A soft end-stop bumper is held to a metal block by an M3 cap screw, head 5.5 mm across. Tightened straight onto the soft material, the screw would lose its grip as the bumper creeps. Design the small part that goes between them.

Measured up from the block's face, the bumper has a 5 mm hole for the first 4 mm, then a 7 mm counterbore. The screw's head must end no higher than 9 mm, or the carriage could hit it when the bumper is squashed. The head is 3 mm high.

The screw is tightened to about 1 kN. The part must also stop the bumper from pulling off over the head. There are four in each slide, so 2,000 a year.

Screw, bush and block should form a solid metal stack, with the bumper only trapped beside it. So this is a flanged bush: its shank stands on the block and is 4 mm long, the same as the bumper's seat. The flange just rests on the soft material and keeps it from lifting.

The shank is 4.9 mm across for the 5 mm hole, the flange 6.8 mm for the 7 mm counterbore, and the bore 3.2 mm for the M3 screw. The flange is 1 mm thick, so the screw's head ends at 4 + 1 + 3 = 8 mm.

A 0.3 mm chamfer at the foot helps it into the hole. That leaves the smallest area there: π/4 × (4.3² − 3.2²) = 6.5 mm², or about 155 MPa at 1 kN, which C360 brass carries. Brass also turns quickly from bar, each bush finished and parted off in one chucking.

The part in build123d (millimetres):

```python
"""Bumper bush. The bumper's screw tightens on it, and its flange keeps the urethane."""

from build123d import *

COLLAR_CHAMFER = 0.3
BUMPER_SEAT = 4
BUSH_BORE, BUSH_D, BUSH_FLANGE_D, BUSH_FLANGE_T = 3.2, 4.9, 6.8, 1
BUSH_L = BUMPER_SEAT + BUSH_FLANGE_T
UP = (Align.CENTER, Align.CENTER, Align.MIN)

with BuildPart() as bush:
    Cylinder(BUSH_D / 2, BUSH_L, align=UP)
    chamfer(bush.edges().sort_by(Axis.Z)[0], COLLAR_CHAMFER)
    with Locations((0, 0, BUMPER_SEAT)):
        Cylinder(BUSH_FLANGE_D / 2, BUSH_FLANGE_T, align=UP)
    Hole(BUSH_BORE / 2)

result = bush.part
```
